A white LED on a swinging arm lights a microscope from above, and its bare spot shows in the picture; this part spreads the light. Measured from the arm's top at the LED's axis, the arm is 35 mm wide and 5 thick and ends 18 mm further out, and the LED's tip lies 5.2 mm down. In use a fixed bar lies just beyond the arm's end, its top 14.7 mm down, and on one side a block comes within about 13 mm of the arm's centreline. It has to weigh next to nothing and be quick to replace; three a year.

Frosted PET film, 0.5 mm thick, spreads the light and is stiff enough to keep a curl. I cut a strip on the laser and bend it hot over a form, so it needs no frame.

The strip laps 8 mm onto the arm's top, where tape holds it. It runs out past the tip, turns back through a half circle of 6.5 mm inside radius and passes under the LED. There it lies 7.8 mm below the LED's tip, which gives the light room to widen, and 1.2 mm above the bar.

The lower leg is 69 mm long and reaches well past the LED on both sides. The width is 28 mm, set flush with one edge of the arm, so the other edge stays about 2.4 mm from the block. Tape at the flush edge also ties the lower leg up, because sag could use up that 1.2 mm.

CAD program (CadQuery, mm):

```python
"""Diffuser. A milky strip that curls round the arm's tip.

The origin lies level with the arm's top, where the curl begins: 33 mm further out than the LED's axis,
and 3.5 mm from the arm's centreline toward the flush edge, which is at -Y. X points outward and Z up.
"""

import cadquery as cq

DIFFUSER_T = 0.5
DIFFUSER_R = 6.5
DIFFUSER_TOP = 23
DIFFUSER_UNDER = 69
DIFFUSER_W = 28  # its +Y edge passes beside the block

outer = DIFFUSER_R + DIFFUSER_T
result = (
    cq.Workplane("XZ")
    .moveTo(-DIFFUSER_TOP, DIFFUSER_T)
    .lineTo(0, DIFFUSER_T)
    .threePointArc((outer, -DIFFUSER_R), (0, -DIFFUSER_R - outer))
    .lineTo(-DIFFUSER_UNDER, -DIFFUSER_R - outer)
    .lineTo(-DIFFUSER_UNDER, -2 * DIFFUSER_R)
    .lineTo(0, -2 * DIFFUSER_R)
    .threePointArc((DIFFUSER_R, -DIFFUSER_R), (0, 0))
    .lineTo(-DIFFUSER_TOP, 0)
    .close()
    .extrude(DIFFUSER_W / 2, both=True)
)
```
